Design the foot that ties the hood's mouth frame of a bar screen to a level steel sole on the deck. The screen leans 15 degrees from plumb, and the foot stands along that lean. One side of it meets the flat side of a frame member 80 mm deep, which starts 30 mm up the slope from the sole. From the foot's middle the sole runs 60 mm upstream, and an anchor stands 150 mm downstream; across, the sole reaches 170 mm from the member. On one of the two feet, a pair of 20 mm grab rails stands on the upstream face, 28 mm apart about a point 70 mm up and 94 mm out from the member. Take 38 kN down, half the machine with its load. Rain and spray reach it. Twelve a year.

A short piece of box section gives flat faces for the member and the rails, and a closed outline to weld to the sole. I saw it from 150 × 100 × 6 in S235, with the 150 across, so it stays within the 170 mm of sole. The 100 mm depth leaves about 8 mm of sole upstream for the weld, and clears the anchor.

The lower end is cut at 15 degrees, so it sits flat on the level sole while the foot leans with the screen. It is 180 mm long on its centreline. That covers the member's full 80 mm and leaves 70 mm above it.

The top is open and rain gets in. A 12 mm hole through both side walls, centred 12 mm above the cut, lets the water out just over the sole. Its lower edge is about 6 mm above the sole, so the hole alone would leave that much water inside, against the walls and the weld. I therefore have the bottom filled with pourable sealant up to the hole's lower edge, about 70 ml a foot. It goes in through the open top after painting, once the screen stands and the sole is level, until it starts to run out of the hole.

The section has about 2750 mm², so 38 kN gives 14 MPa. The load comes in at the side that meets the member, 75 mm off the foot's middle: 2.85 kN m on a modulus of 111 cm³ adds 26 MPa. The lean puts the member's middle, 70 mm up, 18 mm out of plumb with the foot's base, and 0.69 kN m on 89 cm³ adds 8 MPa. Together that is 48 MPa, about a fifth of the steel's yield strength of 235 MPa. The foot is welded in place and painted.

The model, in FreeCAD:

```python
"""Deck foot. Cut to stand on the level sole, with a drain just above it."""

import FreeCAD as App
import Part
from FreeCAD import Vector

INCLINE = 75
DECK_FOOT = (150, 100, 6)
DECK_FOOT_L = 180
DRAIN_D = 12  # sealant fills the foot up to the hole's lower edge, poured once the sole is level
ALONG_X = Vector(1, 0, 0)


def rounded_rectangle(w, h, r):
    x, y = w / 2 - r, h / 2 - r
    corners = [
        Part.makeCircle(r, Vector(cx, cy, 0), Vector(0, 0, 1), a, a + 90)
        for cx, cy, a in ((x, y, 0), (-x, y, 90), (-x, -y, 180), (x, -y, 270))
    ]
    edges = []
    for corner, following in zip(corners, corners[1:] + corners[:1]):
        side = Part.makeLine(corner.Vertexes[-1].Point, following.Vertexes[0].Point)
        edges += [corner, side]
    return Part.Face(Part.Wire(edges))


def hollow_section(w, h, wall, r=None):
    """A rectangular hollow section; a cold-formed one has its corners rounded by twice the wall."""
    r = r or 2 * wall
    outer = rounded_rectangle(w, h, r)
    inner = rounded_rectangle(w - 2 * wall, h - 2 * wall, r - wall)
    return outer.cut(inner).Faces[0]


section = hollow_section(*DECK_FOOT)
section.translate(Vector(0, 0, DECK_FOOT_L))
foot = section.extrude(Vector(0, 0, -2 * DECK_FOOT_L))

below = Part.makeBox(
    2 * DECK_FOOT_L, 2 * DECK_FOOT_L, 2 * DECK_FOOT_L,
    Vector(-DECK_FOOT_L, -DECK_FOOT_L, -2 * DECK_FOOT_L),
)
below.rotate(Vector(0, 0, 0), Vector(1, 0, 0), 90 - INCLINE)
foot = foot.cut(below)

drain = Part.makeCylinder(DRAIN_D / 2, 2 * DECK_FOOT[0], Vector(-DECK_FOOT[0], 0, DRAIN_D), ALONG_X)
foot = foot.cut(drain)

result = foot
Part.show(result)
```
